This neck joins a bite indicator's arm to its head and houses the lamp. Count from the end face of the head's black jacket, positive away from the head. On the arm side comes a 3 mm tube ending at −1 mm, with a notch 1 mm wide and 2 mm long in its right side, seen from the arm towards the upright head. On the head side a 7.2 mm bore runs in for 14 mm, with a keyway below it 1.7 mm wide, 3.3 mm long and reaching 4.2 mm from the axis; notch and keyway lie 90° apart and must hold the head upright. A 3 mm LED, with a flange 3.8 mm across and 1 mm thick, faces the head, with the front of its flange at −12 mm. Behind it there must be room for two soldered joints and a crimp 2.5 mm across on a 1.6 mm lead, and a tug on the lead must not reach the joints. The head brings 5 N, 14 mm from the end face. Everything is glued or potted against rain; 20,000 a year.

All the interfaces lie on one axis, so the part is moulded along it with no side action. It parts at the shoulder, and two core pins meet at the arm's seat. ASA stands sun and rain.

A 10.5 mm collar, 6 mm long, butts against the jacket. The arm's socket is 3.2 mm wide and 7 mm deep, with a 0.95 mm key at its bottom for the notch. Towards the head, a 7 mm spigot 12 mm long fills the bore, less the glue, and a lug 1.6 mm wide enters the keyway.

Inside the spigot is a 4.6 by 3 mm chamber for the joints, opening into a 4 mm seat for the LED's flange. The oval leaves about 1 mm of wall at the tip.

A 1 mm web separates the chamber from the arm. Its 2 mm hole passes the 1.6 mm lead but not the 2.5 mm crimp, so a tug ends at the web.

The model, in FreeCAD:

```python
"""Ferrule. Z runs from the jacket's end face, positive away from the head; +X points down."""

import math

import FreeCAD as App
import Part
from FreeCAD import Vector

DRAFT, CORE_DRAFT = 1, 0.7
BOND = 0.1  # glue line of bonded seats
EDGE = 0.3  # the key is this much shorter than the notch
ARM_D, ARM_WALL, ARM_L, ARM_END = 3, 0.5, 198, 0
KEY_W = 1
KEY_L = 2
KEY_PLAY = 0.05
HEAD_X = -211
FLARE = [(3, 1, 11.6, 19), (7, 1.2, 11.6, 16.5), (11, 0.3, 10.7, 12), (14, 0, 10.2, 10.2)]  # x, drop, width, height
NECK_X = FLARE[-1][0]
FERRULE_D, FERRULE_L = 10.5, 6
SPIGOT_D, SPIGOT_L, CHAMBER, WEB_T = 7, 12, (4.6, 3), 1
LUG_W, LUG_H, LUG_L = 1.6, 0.6, 3
ARM_SEAT = ARM_END - ARM_L - HEAD_X - NECK_X
LED_FLANGE_D = 3.8
LED_FLANGE = 1

ferrule = Part.makeCone(FERRULE_D / 2, FERRULE_D / 2 - FERRULE_L * math.tan(math.radians(DRAFT)), FERRULE_L)
rim = [e for e in ferrule.Edges if e.CenterOfMass.z > FERRULE_L - 0.01]
ferrule = ferrule.makeFillet(0.6, rim)

# Spigot, and the lug that keys it to the jacket
spigot = Part.makeCone(
    SPIGOT_D / 2,
    SPIGOT_D / 2 - SPIGOT_L * math.tan(math.radians(CORE_DRAFT)),
    SPIGOT_L,
    Vector(0, 0, 0),
    Vector(0, 0, -1),
)
lug = Part.makeBox(SPIGOT_D / 2 + LUG_H, LUG_W, LUG_L, Vector(0, -LUG_W / 2, -LUG_L))
ferrule = ferrule.fuse(spigot).fuse(lug).removeSplitter()

# The arm's socket with its key
socket = Part.makeCylinder(ARM_D / 2 + BOND, FERRULE_L - ARM_SEAT, Vector(0, 0, ARM_SEAT))
key = Part.makeBox(
    KEY_W - KEY_PLAY, ARM_D / 2, KEY_L - EDGE, Vector(-(KEY_W - KEY_PLAY) / 2, ARM_D / 4, ARM_SEAT)
)
ferrule = ferrule.cut(socket).fuse(key).removeSplitter()

# A seat for the LED's flange, a chamber for its joints and the crimp, and the lead's hole through the web
spigot_end = Vector(0, 0, -SPIGOT_L)
seat = Part.makeCylinder(LED_FLANGE_D / 2 + BOND, LED_FLANGE, spigot_end)
lead_hole = Part.makeCylinder(ARM_D / 2 - ARM_WALL, SPIGOT_L + FERRULE_L, spigot_end)

chamber_l = SPIGOT_L + ARM_SEAT - WEB_T
chamber_top = chamber_l - SPIGOT_L
r1 = CHAMBER[1] / 2
r2 = r1 - chamber_l * math.tan(math.radians(CORE_DRAFT))
x = (CHAMBER[0] - CHAMBER[1]) / 2  # centre of the chamber's round ends
profile = Part.makePolygon([
    Vector(-x, -r1, -SPIGOT_L),
    Vector(-x, r1, -SPIGOT_L),
    Vector(-x, r2, chamber_top),
    Vector(-x, -r2, chamber_top),
    Vector(-x, -r1, -SPIGOT_L),
])
chamber = Part.Face(profile).extrude(Vector(2 * x, 0, 0))
for side in (1, -1):
    round_end = Part.makeCone(r1, r2, chamber_l, Vector(0, 0, 0), Vector(0, 0, 1), 180)
    round_end.Placement = App.Placement(
        Vector(side * x, 0, -SPIGOT_L), App.Rotation(Vector(0, 0, 1), -90 * side)
    )
    chamber = chamber.fuse(round_end)
chamber = chamber.removeSplitter()

ferrule = ferrule.cut(seat).cut(lead_hole).cut(chamber).removeSplitter()

result = ferrule
Part.show(result)
```
